Between the lock lever and the arm of a folding drone runs a short push rod, and that is your part. It sets how tightly the arm is held, so its length must be adjustable.

Take the lever's pin as datum. The arm's pin lies 81 mm away, give or take 1.5 mm for setting. It has an M4 thread through it, 7 mm long, which starts at a flat 3 mm from its axis. The lever's pin has a flat 3 mm from its axis and a plain 4.2 mm hole; an M4 x 12 screw comes through it from behind, with 6 mm left to grip the rod and stop it turning. At that end the rod lies in a channel 7.8 mm wide. A fitter must be able to turn the rod with a spanner in place. It carries 980 N in compression, outdoors. 4,000 are needed a year.

Turning the rod should change the length, and a screw should then lock it. So one end has a male M4 thread for the arm's pin, and the other a tapped M4 hole for the clamping screw, which pulls the rod's end face against the flat on the lever's pin.

Hexagon bar gives the spanner its grip without any milling. At 6 mm across flats it is 6.9 mm over the corners and fits the 7.8 mm channel; 7 mm bar would measure 8.1 mm and jam.

The hexagon is 72 mm long. With 3 mm to each pin's flat, that leaves 3 mm of open thread at the middle setting, enough for 1.5 mm each way. The male end is 11 mm long and passes right through the pin. The hole is tapped 9 mm deep for a screw that enters 6.

On the M4 thread's stress area of 8.8 mm², 980 N is about 110 MPa, light duty for tempered 42CrMo4. Nickel plating keeps rust off.

The model, in CadQuery:

```python
"""Link stud. The origin is where the male thread meets the hexagon; z runs toward the lever's pin, whose axis lies at z = 75."""

from math import cos, radians, tan
import cadquery as cq

PITCH = {3: 0.5, 4: 0.7, 5: 0.8, 6: 1, 8: 1.25}  # ISO 261 coarse threads
STUD_AF = 6
STUD_LENGTH = 72
STUD_END = 11
STUD_M = 4
STUD_TAP = 9
STUD_DRILL = 12


def tapped(m, depth, drilled):
    core = (m - PITCH[m]) / 2
    return (
        cq.Workplane("XZ")
        .polyline([(0, 0), (m / 2, 0), (m / 2, -depth), (core, -depth), (core, -drilled), (0, -drilled - core * tan(radians(31)))])
        .close()
        .revolve(360, (0, 0, 0), (0, 1, 0))
    )


r = STUD_M / 2
thread = cq.Workplane("XY").circle(r).extrude(-STUD_END).faces("<Z").chamfer(0.5)

result = (
    cq.Workplane("XY")
    .polygon(6, STUD_AF / cos(radians(30)))
    .extrude(STUD_LENGTH)
    .union(thread)
    .cut(tapped(STUD_M, STUD_TAP, STUD_DRILL).translate((0, 0, STUD_LENGTH)))
)
```
